Trim weights have to hang low under a swimming robot, in tank water, and be changed by hand. Taking the lid's flat underside and its axis as datum, the lid offers a centring collar 40.2 mm inside and 5 mm deep, cut by three vents 5 mm wide and 3 mm high at 90°, 210° and 330°, and a central post 11.2 mm across that ends 26.1 mm down and holds an M4 nut from 20.9 to 24.1 mm down. Five steel discs of 36 mm diameter and 5 mm thickness, 200 g in all, are carried on an M4 × 35 screw with a thin nut 2 mm high. Tentacles, most of which end about 62 mm below the lid, should hide it; two cups are built each year.

Weights steady the robot more the lower they hang, but the screw sets how far. With 35 mm of screw through the cup's floor, a height of 55 mm puts the tip 20 mm below the lid, just through the nut in the post. The cup is printed in resin on its floor.

- It is 40 mm outside with a 1.5 mm wall, which leaves 0.5 mm round the discs.
- The discs and their nut fill the lowest 28.5 mm. The post ends 0.4 mm above them.
- One screw through the 4.5 mm floor hole clamps the discs and draws the rim against the lid.
- Trapped air would cancel ballast, so the cup floods through two 3 mm holes 10 mm below the rim.
- Air leaves through eight notches in the rim, 5 mm wide and 3 mm deep. They stand 45° apart, while the three vents fall 15° apart within that pitch. However the cup is turned, one notch is within 7.5° of a vent, and both are 14° wide, so they overlap.

The model, in CadQuery:

```python
"""Ballast cup. z = 0 is the underside of its floor; the rim, at z = 55, bears on the lid's underside."""

import cadquery as cq

CUP_D, CUP_H, CUP_WALL = 40, 55, 1.5  # it carries the weights low inside the fringe
VENT_W = 5
VENT_H = 3
CUP_NOTCHES = 8


def turned(points):
    """A half section (r, z) revolved about Z."""
    return cq.Workplane("XZ").polyline(points).close().revolve(360, (0, 0, 0), (0, 1, 0))


r = CUP_D / 2
cup = turned([(2.25, 0), (r - 1, 0), (r, 1), (r, CUP_H - 0.4), (r - 0.4, CUP_H), (r - CUP_WALL, CUP_H), (r - CUP_WALL, CUP_WALL), (2.25, CUP_WALL)])
cup = cup.cut(  # it floods
    cq.Workplane("YZ", origin=(0, 0, CUP_H - 10)).circle(1.5).extrude(r + 1, both=True)
)
notches = (
    cq.Workplane("XY", origin=(0, 0, CUP_H))
    .polarArray(r, 0, 360, CUP_NOTCHES)
    .rect(4 * CUP_WALL, VENT_W)
    .extrude(-VENT_H)
)
cup = cup.cut(notches)

result = cup
```
